Four of these hang a plastic spray tank from the legs of a drone, one on each leg.

Datum: a point on the leg's axis. The leg is a 20 mm aluminium tube with a 1 mm wall, and leans 26° from vertical, its foot outward. It must not be drilled. The tank's flat top lies 17 mm below the datum. In it is an M6 threaded insert, 24.1 mm inboard of the datum, for a flange bolt with a 14.2 mm flange. The tank's shrinkage can move the insert by 1.5 mm in any direction.

Another fitting on the leg ends 12.5 mm above the datum, measured along the leg. Below the tank's top, the tank's side almost touches the leg, so nothing may go down there.

With liquid, batteries and pump at 2 g, each hanger carries 78 N downward. Chemicals and wet. We need 800 a year.

The hanger must grip an undrilled tube and offer a level seat beside it, 26° off the tube's axis. I mill it from 6061 bar in one piece, with the slanted bolt hole drilled in a jig.

A slit clamp 18 mm long goes round the leg, and its upper end stays 3.5 mm below the fitting above. Its ear and M3 screw face away from the tank, where a key reaches them. Along the leg the load is 78 × cos 26° = 70 N. A screw force of 1 kN at a friction of 0.15 holds about 300 N.

A level tab, 5 mm thick and 25 mm wide, lies on the tank's top. It is thinnest at its root, where the clamp's lower end cuts off its underside and leaves 3.7 mm beside the fillet. From the bolt to there is about 13 mm, so 78 N gives 78 × 13 × 6 / (25 × 3.7²) = 18 MPa; 6061-T6 yields at about 275 MPa. The 3.2 mm fillet must stay: without it only 1.7 mm would be left. The clamp's lower corner is cut level with the tab's underside, so nothing goes below the tank's top.

The bolt hole is 9 mm: 1.5 mm of play all round for the tank's shrinkage, still covered by the flange.

The model, in CadQuery:

```python
"""Tank hanger. The origin is the datum on the leg's axis; x runs down the leg and z outward across it, so the level tab lies aslant here."""

import math
import cadquery as cq

CLEAR = {3: 3.4, 4: 4.5}
CLAMP_WALL = 2.5
CLAMP_PLAY = 0.05
EAR_W = 12
EAR_H = 6.5
EAR_SCREW = 3.3
SLIT_W = 1.5
SAW_D = 25
EAR_BLEND = 6.2
SPOT_D = 6
LEG_D = 20
LEG_LEAN = 26
SKID_X = 316
SKID_Z = 170
HANGER_Z, HANGER_L, HANGER_T, HANGER_SCREW_X, HANGER_TAB = 504, 18, 5, 129, 10
HANGER_HOLE = 9  # room for the tank's shrinkage; a spanner reaches the bolts, and the tank then comes out rearward
TANK_TOP = 487


def sin(a):
    return math.sin(math.radians(a))


def cos(a):
    return math.cos(math.radians(a))


def leg_x(z):
    return SKID_X - (z - SKID_Z) * sin(LEG_LEAN) / cos(LEG_LEAN)


def rod(d, a, b):
    """A cylinder from a to b."""
    a, b = cq.Vector(*a), cq.Vector(*b)
    return cq.Workplane(cq.Plane(origin=a, normal=b - a)).circle(d / 2).extrude((b - a).Length)


def clamp_section(plane, d, depth):
    """The section of a slit clamp for a tube of diameter d, with its ear above and a block of that depth below."""
    r = d / 2 + CLAMP_WALL
    top = d / 2 + EAR_H
    blend_x = EAR_W / 2 + EAR_BLEND
    blend_y = math.sqrt((r + EAR_BLEND) ** 2 - blend_x**2)
    k = r / (r + EAR_BLEND)
    return (
        plane.moveTo(0, -depth)
        .lineTo(r, -depth)
        .lineTo(r, 0)
        .tangentArcPoint((k * blend_x, k * blend_y), relative=False)
        .tangentArcPoint((EAR_W / 2, blend_y), relative=False)
        .lineTo(EAR_W / 2, top)
        .lineTo(0, top)
        .mirrorY()
    )


def slit_centre(d):
    """How far the slitting saw's arbor stays from the tube's axis."""
    return d / 2 - 1 + SAW_D / 2


def bore(d, length, size=0.5):
    """The clamp's bore, with a lead-in chamfer at each mouth."""
    r, end = (d + CLAMP_PLAY) / 2, length / 2
    lead = d / 2 + size - r
    return (
        cq.Workplane("XZ")
        .polyline([(-end, 0), (-end, r + lead), (-end + lead, r), (end - lead, r), (end, r + lead), (end, 0)])
        .close()
        .revolve(360, (0, 0, 0), (1, 0, 0))
    )


def leaning(u, h):
    """Outward and upward from a point on a leg, as x along the leg and z across it."""
    return u * sin(LEG_LEAN) - h * cos(LEG_LEAN), u * cos(LEG_LEAN) + h * sin(LEG_LEAN)


HANGER_U, HANGER_H = HANGER_SCREW_X - leg_x(HANGER_Z), TANK_TOP - HANGER_Z

r = LEG_D / 2 + CLAMP_WALL
tip = HANGER_U - HANGER_TAB
knee = (HANGER_L / 2 + HANGER_H * cos(LEG_LEAN)) / sin(LEG_LEAN)
root = (-r - (HANGER_H + HANGER_T) * sin(LEG_LEAN)) / cos(LEG_LEAN)
root_x, root_z = leaning(root, HANGER_H + HANGER_T)

side = (
    cq.Workplane("XZ")
    .workplane(offset=-r)
    .polyline(
        [
            leaning(tip, HANGER_H),
            leaning(knee, HANGER_H),
            (HANGER_L / 2, 2 * r),
            (-HANGER_L / 2, 2 * r),
            (-HANGER_L / 2, -r),
            (root_x, root_z),
            leaning(tip, HANGER_H + HANGER_T),
        ]
    )
    .close()
    .extrude(2 * r)
    .edges(cq.selectors.NearestToPointSelector((root_x, 0, root_z)))
    .fillet(3.2)
)

hanger = (
    clamp_section(cq.Workplane("YZ").workplane(offset=-HANGER_L / 2), LEG_D, 4 * r)
    .extrude(HANGER_L)
    .intersect(side)
    .cut(bore(LEG_D, HANGER_L))
)

# the sawn slit and the clamp screw's hole
hanger = hanger.cut(cq.Workplane("XY").box(2 * HANGER_L, SLIT_W, SAW_D).translate((0, 0, slit_centre(LEG_D))))
at = LEG_D / 2 + EAR_SCREW
hanger = (
    hanger.cut(rod(CLEAR[3], (0, -EAR_W / 2, at), (0, 0, at)))
    .cut(rod(3, (0, 0, at), (0, LEG_D, at)))
    .cut(rod(SPOT_D, (0, -EAR_W / 2, at), (0, -LEG_D, at)))
)

# the tank bolt's hole, plumb through the tab
x0, z0 = leaning(HANGER_U, HANGER_H + HANGER_T)
x1, z1 = leaning(HANGER_U, HANGER_H)
hanger = hanger.cut(rod(HANGER_HOLE, (x0, 0, z0), (x1, 0, z1)))

result = hanger
```
